- Purpose: stand an air tank on a plinth and anchor it there, when it is built without legs. Four share the job, 90° apart.
- Joins the outside of a steel support ring, 280 mm outside radius and 84.8 mm high.
- The tank's drain valve hangs 38.4 mm below the ring's lower edge and must clear the plinth.
- Anchor: one 1/2 in bolt, tightened from above with a socket.
- Load: 2.9 kN each with the tank full of water, all four shimmed to bear.
- Damp floor.
- 1,600 a year.

The lug has to reach below the drain valve and offer a flat sole for a bolt, so it is an angle bent from one piece of 5 mm S235, cut by laser. It is 56 mm wide, 110 mm high and reaches out 56 mm.

With the sole 50 mm below the ring, the valve clears the plinth by 11.6 mm, and 60 mm of the upright overlaps the ring for welding.

The shims must sit close to the bend, which ends 11 mm from the back face, and the bolt beyond them may only be pulled snug. Bending in the upright is then 2,900 × 8.5 / 233 = 106 MPa, plus 10 MPa of direct load, against 235 MPa. Under the middle of the sole the same load would give 386 MPa.

The 17.5 mm hole leaves 2.4 mm a side for a misplaced anchor. It sits 35 mm from the back, so its edge is 15 mm clear of the bend and a socket fits beside the upright.

CAD program (FreeCAD, mm):

```python
"""Lug."""

import FreeCAD as App
import Part
from FreeCAD import Vector

ANCHOR_HOLE = 17.5
LUG_W, LUG_H, LUG_REACH, LUG_T, LUG_BEND_R, LUG_HOLE_AT = 56, 110, 56, 5, 6, 35
LUG_CORNER = 5


def edges_at(shape, *centres):
    """The edges of shape centred on the given points."""
    return [e for e in shape.Edges if any(e.CenterOfMass.distanceToPoint(c) < 1e-4 for c in centres)]


x = LUG_W / 2
profile = [(0, 0), (0, LUG_H), (-LUG_T, LUG_H), (-LUG_T, LUG_T), (-LUG_REACH, LUG_T), (-LUG_REACH, 0), (0, 0)]
lug = Part.Face(Part.makePolygon([Vector(-x, y, z) for y, z in profile])).extrude(Vector(LUG_W, 0, 0))

lug = lug.makeFillet(LUG_BEND_R, edges_at(lug, Vector(0, -LUG_T, LUG_T)))
lug = lug.makeFillet(LUG_BEND_R + LUG_T, edges_at(lug, Vector(0, 0, 0)))
lug = lug.makeFillet(LUG_CORNER, edges_at(lug, Vector(-x, -LUG_REACH, LUG_T / 2), Vector(x, -LUG_REACH, LUG_T / 2)))
lug = lug.makeFillet(LUG_CORNER, edges_at(lug, Vector(-x, -LUG_T / 2, LUG_H), Vector(x, -LUG_T / 2, LUG_H)))
lug = lug.cut(Part.makeCylinder(ANCHOR_HOLE / 2, LUG_T + 2, Vector(0, -LUG_HOLE_AT, -1)))

result = lug
Part.show(result)
```
